With its water tank full, our cleaning robot goes light on its front caster. Add at least 1.7 N there.

Datum: floor under the robot's centre, x forward, z up, mm. The drive axle is at x −1, the caster touches the floor at x 123. The free space lies between a battery well ending at x 105.9 and a caster boss starting at x 127. Across, it is limited by posts at y ±44. Two posts at x 116.5, y ±26 end at z 38 and take 2.9 mm screws with heads 2.4 high. A circuit board lies at z 57, and nothing may touch it. The air can be damp. Cost matters: it is only mass. 100,000 a year.

At x 116.5 the weight acts 117.5 mm ahead of the axle, and the caster 124 mm. So 1.7 N takes 1.7 × 124 / 117.5 / 9.81 = 0.18 kg. I aim for 200 g, which gives 1.9 N.

Zinc alloy could be cast to shape, but at 6.6 g/cm³ a 20 × 86 mm block of 200 g would have to be nearly 18 mm high, and its screw heads would reach the board. Steel needs 15 mm, and its heads end at z 55.4.

A plain block also needs no mould. It is sawn from 20 × 15 mm flat bar at 86 mm, and two 3.3 mm holes are drilled in a jig. That leaves about 0.5 mm to the boss and to the battery's well, and 1 mm to the posts at the ends. Tumbling takes off the burrs, and zinc plating keeps rust away.

The model, in CadQuery:

```python
"""Counterweight. x and y are the robot's; z runs up from the block's underside, which lies on the posts, 38 above the floor."""

import cadquery as cq


def paired(*points):
    """Each point and its twin on the other side of the robot."""
    return [(x, side * y) for x, y in points for side in (1, -1)]


WEIGHT_X = 116.5
WEIGHT_SIZE = (20, 86, 15)
WEIGHT_SCREWS, WEIGHT_HOLE = paired((WEIGHT_X, 26)), 3.3

weight = (
    cq.Workplane("XY")
    .center(WEIGHT_X, 0)
    .rect(*WEIGHT_SIZE[:2])
    .extrude(WEIGHT_SIZE[2])
)
screw_holes = (
    cq.Workplane("XY")
    .pushPoints(WEIGHT_SCREWS)
    .circle(WEIGHT_HOLE / 2)
    .extrude(WEIGHT_SIZE[2])
)

result = weight.cut(screw_holes)
```
